Behind the magnets of a spinning motor bell, something has to carry their flux from pole to pole and hold them in place. There are fourteen arc magnets, 15 mm high, each covering 19 degrees. Their outsides lie on a 34.96 mm circle, and each sends about 1.1 T across the air gap. The ring hangs from an aluminium cap whose spigot is also 34.96 mm across and 2 mm high above the magnets. Below them it should leave a little bare rim for balancing weights. The bell turns at up to 14,000 rpm in open air and may be up to 40 mm across. Every gram out here slows the throttle response. We build 80,000 a year.

The wall is the real decision. Half a pole sends 1.1 T x 2.8 mm x 15 mm = 46 µWb round the ring. Through 1.5 mm of wall and 18.5 mm of height that is 1.66 T, which mild steel carries well. A 1 mm wall would need 2.5 T, beyond saturation, and a thicker one would only add inertia.

S235 is a good magnetic steel for the money. I turn the ring from tube, since solid bar would mostly become chips, and coat it against rust.

The bore is 35 mm, which leaves 0.04 mm on the diameter for adhesive at the cap and the magnets. The outside is 38 mm. The height covers the 2 mm spigot, the 15 mm magnets and 1.5 mm of free rim for balancing. Small chamfers at both ends of the bore lead the cap and the magnets in.

CAD program (CadQuery, mm):

```python
"""Flux ring."""

import cadquery as cq

BELL_D = 38
RING_H = 18.5
RING_WALL = 1.5  # carries half a pole's flux at about 1.65 T, under the steel's knee
RING_BORE = BELL_D - 2 * RING_WALL


def turned(profile):
    """A round piece turned from its half section through (diameter, z), standing in the XZ plane."""
    return (
        cq.Workplane("XZ")
        .polyline([(d / 2, z) for d, z in profile])
        .close()
        .revolve(360, (0, 0, 0), (0, 1, 0))
    )


ring = turned([
    (RING_BORE, 0.3),
    (RING_BORE + 0.6, 0),
    (BELL_D - 0.6, 0),
    (BELL_D, 0.3),
    (BELL_D, RING_H),
    (RING_BORE + 0.4, RING_H),
    (RING_BORE, RING_H - 0.2),
])

result = ring
```
